Customers bolt their tools to this flange at the end of a robot arm, so its front must follow ISO 9409-1-40-4-M6: four M6 on a 40 mm circle, a 25 mm recess and a 6 mm dowel hole. Its back sits on a reducer's output with a 20 mm pilot, 3 mm high, and eight M4 threads on a 50 mm circle; the reducer's case is 64 mm across. It passes on 32 N m and a 6 kg tool, tools are changed often, and a 3 mm gauge blade must find its angle at the rim: at the joint's zero it lies in line with a notch in the fixed ring round the reducer's case, 60° anticlockwise from the dowel hole as seen from the front. Every millimetre of length loads the wrist, and 300 are made a year.

Repeated tool changes wear threads and dowel holes, so I use C45 steel in place of aluminium. The part is round, and is turned, then drilled, tapped and reamed, and blackened against rust.

Two screw circles share one face. With the M4 screws set 22.5° from the M6 threads and the dowel, their 7.5 mm counterbores stay 3.3 mm clear of both. The counterbores are 5 mm deep, so the 4 mm heads lie below the tool's seat.

The flange is 18 mm thick: the 6 mm recess in front, and 12 mm of 20 mm bore behind it that fits over the reducer's pilot. The M6 threads go right through. An outside diameter of 68 mm covers the reducer's case.

For zeroing, a notch 3 mm wide and 2.5 mm deep runs 12 mm along the rim from the back.

The model, in CadQuery:

```python
"""Tool flange. z runs along its axis toward the tool, from the wrist's centre: the back lies at z = 60, the front at z = 78."""

import cadquery as cq

CLEARANCE = {3: 3.4, 4: 4.5, 5: 5.5, 6: 6.6, 8: 9, 10: 11, 16: 18}  # ISO 273, medium
LEAD_IN = 0.5
NOTCH_W = 3

J6_PILOT_D = 20
J6_X = 60
FLANGE_D, FLANGE_Z = 68, 78
J6_ZERO_ANGLE = 240  # the notch's angle from x, in line with the fixed ring's notch at the joint's zero; the dowel hole is at 180
NOTCH_LENGTH, NOTCH_DEPTH = 3, 12
FLANGE_PILOT = (25, 6)  # ISO 9409-1-40-4-M6

flange = (
    cq.Workplane("XY", origin=(0, 0, J6_X))
    .circle(FLANGE_D / 2)
    .circle(J6_PILOT_D / 2)
    .extrude(FLANGE_Z - J6_X)
    .cut(
        cq.Workplane("XY", origin=(0, 0, FLANGE_Z - FLANGE_PILOT[1]))
        .circle(FLANGE_PILOT[0] / 2)
        .extrude(FLANGE_PILOT[1])
    )
)

# outer corners broken: both ends, then the step in the bore
flange = flange.faces("<Z or >Z").edges().chamfer(LEAD_IN)
flange = (
    flange.edges("%CIRCLE")
    .edges(cq.selectors.RadiusNthSelector(0))
    .edges(">Z")
    .chamfer(LEAD_IN)
)

flange = (
    flange.faces(">Z")
    .workplane(origin=(0, 0, FLANGE_Z))
    # screws into the strain-wave unit's output
    .polarArray(50 / 2, 22.5, 360, 8)
    .cboreHole(CLEARANCE[4], 7.5, 5)
    # threads are plain, at their major diameter; ISO 9409-1-40-4-M6
    .polarArray(40 / 2, 45, 360, 4)
    .hole(6)
    # dowel
    .pushPoints([(-20, 0)])
    .hole(6, 7)
)

# A zero mark that takes a gauge blade
notch = (
    cq.Workplane("XY", origin=(0, 0, J6_X - 1))
    .moveTo(FLANGE_D / 2 - 1 + NOTCH_LENGTH / 2, 0)
    .slot2D(NOTCH_LENGTH + NOTCH_W, NOTCH_W)
    .extrude(NOTCH_DEPTH + 1)
    .rotate((0, 0, 0), (0, 0, 1), J6_ZERO_ANGLE)
)

result = flange.cut(notch)
```
